- Hangs a pivot below a lifting frame; a pair of links turns on it, one link on each side.
- Datum: the frame's flat steel underside, z = 0. At half of the places it ends in a right-angled corner, its edges rounded 2.5, whose point lies 26 mm outward of the pivot's axis. The pivot's axis is level, at z = −30.
- Pivot: a steel sleeve, 18 diameter and 64 long, is welded in and must stand 7 mm proud on both sides.
- Links: 30 wide with round ends, inner faces 67 apart. They swing from nearly vertical to about 20 degrees below level.
- Load: up to 760 N along the pair of links, at any of those angles.
- Needed: sixteen a year. Indoor air, no washing.

A sleeve 64 long that stands 7 mm out on each side leaves 50 mm for the post, which is the wide side of a 50 × 25 × 1.5 mild steel tube. The post is a 50 mm length of it, sawn square and welded to the frame by its upper end.

An 18.25 mm hole runs through both narrow walls, 30 mm below the frame, so the links' 15 mm end radius clears the frame by 15 mm. Below the hole's centre 20 mm of tube remains, which leaves about 11 mm of wall under the sleeve for its weld.

At 20 degrees the sideways pull is 760 × cos 20° = 710 N. At the root that makes 710 × 30 / 1,870 mm³ = 11 MPa. At the frame's corners the post's two outer edges overhang, and only about 20 mm of its outer wall meets the flat. Welded along all that touches, the root keeps roughly 700 mm³, which makes 710 × 30 / 700 = 30 MPa, still far below the steel's yield of 235 MPa. The lower end stays open, so there is no trapped air to vent.

The part in OpenSCAD (millimetres):

```openscad
// Link post, drawn lying along X about its middle.
//
// The frame's underside, z = 0 in the brief, is at x = 25 here; the lower end is at x = -25 and the pivot's axis, along Y, at x = -5.
// HEAD_TOP and HEAD_PIN_Z are heights above the floor.

$fn = 96;

TUBE = 25;
DEEP = 50;
TUBE_R = 2.5;
WALL = 1.5;
SLEEVE_HOLE = 18.25;
TAIL_END = 20;
HEAD_TOP = 800;
HEAD_PIN_Z = 745;
HEAD_UNDER = HEAD_TOP - TUBE;
LINK_POST_L = HEAD_UNDER - HEAD_PIN_Z + TAIL_END;

module rounded_rectangle(w, h, r) {
    offset(r = r)
        square([w - 2 * r, h - 2 * r], center = true);
}

module tube_section(w, h, wall = WALL) {
    difference() {
        rounded_rectangle(w, h, TUBE_R);
        rounded_rectangle(w - 2 * wall, h - 2 * wall, TUBE_R - wall);
    }
}

module link_post() {
    difference() {
        rotate([90, 0, 90])
            linear_extrude(height = LINK_POST_L, center = true)
                tube_section(DEEP, TUBE);
        translate([TAIL_END - LINK_POST_L / 2, 0, 0])
            rotate([90, 0, 0])
                cylinder(d = SLEEVE_HOLE, h = 2 * DEEP, center = true);
    }
}

link_post();
```
